Please design the driven gear of a small drone's rotor, 20,000 a year. It turns the propeller shaft at up to 6,900 rpm with 7 mN·m, runs dry in the open, and should be light.

Take the shaft's shoulder as height zero. Below it the steel shaft is knurled, 1.6 mm in diameter and 4.4 mm long; the gear goes on from below. In flight 0.6 N of lift presses it up against a shim, 4 mm across with a 2.05 mm bore.

The pinion has 12 teeth, module 0.3, 20° pressure angle, profile shift +0.35 and teeth thinned by 0.03 mm. Its axis is 11.55 mm away and its teeth reach from -2.8 to +0.3. The ratio is 5.42 : 1. The centres may be 0.1 mm off.

A fixed ring of 20.9 mm inside diameter surrounds it; fixed spokes begin at +0.5. The shaft can rise 0.3 mm.

Sixty-five teeth give the ratio and, at module 0.3, the 11.55 mm centre distance. That distance stays standard only if the gear's profile shift cancels the pinion's, so it is -0.35. The outside diameter comes to 19.9 mm, 0.5 mm clear of the ring.

The teeth carry only 7 / 9.75 = 0.7 N, so moulded acetal is enough and runs dry. Thinned by 0.07 mm, they keep about 0.03 mm of backlash if the centres come 0.1 mm closer.

The face is 2 mm wide and stays within the pinion's teeth when the shaft floats up. Inside the rim the web is 0.9 mm thick with six 2.6 mm holes, to save weight.

The hub is 4.2 mm across and uses all 4.4 mm of the knurl. Its 1.54 mm bore presses on by 0.06 mm, with a lead-in at the top. Bore and teeth are formed in the same mould half, so they run true.

The model, in build123d:

```python
"""Gear. The shaft's shoulder, height zero in the brief, is at z = 22.8 here."""

import math
from build123d import *

LEAD_IN = 0.3
MODULE = 0.3
GEAR_TEETH = 65
SHIFT, DEDENDUM, PRESSURE_ANGLE = 0.35, 1.4, 20
GEAR_THINNING = 0.07
GEAR_Z, GEAR_FACE, GEAR_WEB, GEAR_RIM_D = 20.5, 2, 0.9, 16.6
GEAR_HUB_D, GEAR_HUB_Z, GEAR_HUB_TOP = 4.2, 18.4, 22.8
GEAR_HOLES, GEAR_HOLE_D, GEAR_HOLE_R = 6, 2.6, 5.4
KNURL_D = 1.6
GEAR_BORE = KNURL_D - 0.06
UP = (Align.CENTER, Align.CENTER, Align.MIN)


def turned(profile):
    """A solid of revolution about z, from (radius, z) corners."""
    with BuildPart() as part:
        with BuildSketch(Plane.XZ):
            Polygon(*profile, align=None)
        revolve(axis=Axis.Z)
    return part.part


def involute(teeth, shift, thinning, phase):
    """A spur gear's outline, with a tooth centred phase pitches from +x."""
    alpha = math.radians(PRESSURE_ANGLE)
    pitch_r = MODULE * teeth / 2
    base_r, tip_r, root_r = pitch_r * math.cos(alpha), pitch_r + MODULE * (1 + shift), pitch_r - MODULE * (DEDENDUM - shift)
    thickness = MODULE * (math.pi / 2 + 2 * shift * math.tan(alpha)) - thinning
    start_r = max(base_r, root_r + 0.3 * MODULE)

    def spot(r, tooth, side):
        pressure = math.acos(min(base_r / r, 1))
        half = thickness / 2 / pitch_r + math.tan(alpha) - alpha - math.tan(pressure) + pressure
        angle = 2 * math.pi * (tooth + phase) / teeth + side * half
        return r * math.cos(angle), r * math.sin(angle)

    flank = [start_r + (tip_r - start_r) * f for f in (0, 0.15, 0.4, 0.7, 1)]
    with BuildSketch() as outline:
        with BuildLine():
            for k in range(teeth):
                for side in (-1, 1):
                    Spline([spot(r, k, side) for r in flank])
                Line(spot(tip_r, k, -1), spot(tip_r, k, 1))
                ThreePointArc(spot(start_r, k, 1), spot(root_r, k + 0.5, 0), spot(start_r, k + 1, -1))
        make_face()
    return outline.sketch


teeth = involute(GEAR_TEETH, -SHIFT, GEAR_THINNING, (GEAR_TEETH + 1) % 2 / 2)
hub_r, bore_r, rim_r, top = GEAR_HUB_D / 2, GEAR_BORE / 2, GEAR_RIM_D / 2, GEAR_Z + GEAR_FACE
recess = (GEAR_FACE - GEAR_WEB) / 2
with BuildPart() as gear:
    with BuildSketch(Plane.XY.offset(GEAR_Z)):
        add(teeth)
    extrude(amount=GEAR_FACE)
    for face, way in ((GEAR_Z, 1), (top, -1)):
        add(turned([(0, face), (rim_r, face), (rim_r - 0.2, face + way * recess), (0, face + way * recess)]), mode=Mode.SUBTRACT)
    add(turned([(0, GEAR_HUB_Z), (hub_r - 0.1, GEAR_HUB_Z), (hub_r, GEAR_Z + GEAR_FACE / 2), (hub_r - 0.05, GEAR_HUB_TOP), (0, GEAR_HUB_TOP)]))
    add(turned([(0, GEAR_HUB_Z), (bore_r, GEAR_HUB_Z), (bore_r, GEAR_HUB_TOP - LEAD_IN), (bore_r + 0.08, GEAR_HUB_TOP), (0, GEAR_HUB_TOP)]), mode=Mode.SUBTRACT)
    with Locations((0, 0, GEAR_Z)), PolarLocations(GEAR_HOLE_R, GEAR_HOLES):
        Cylinder(GEAR_HOLE_D / 2, GEAR_FACE, align=UP, mode=Mode.SUBTRACT)

result = gear.part
```
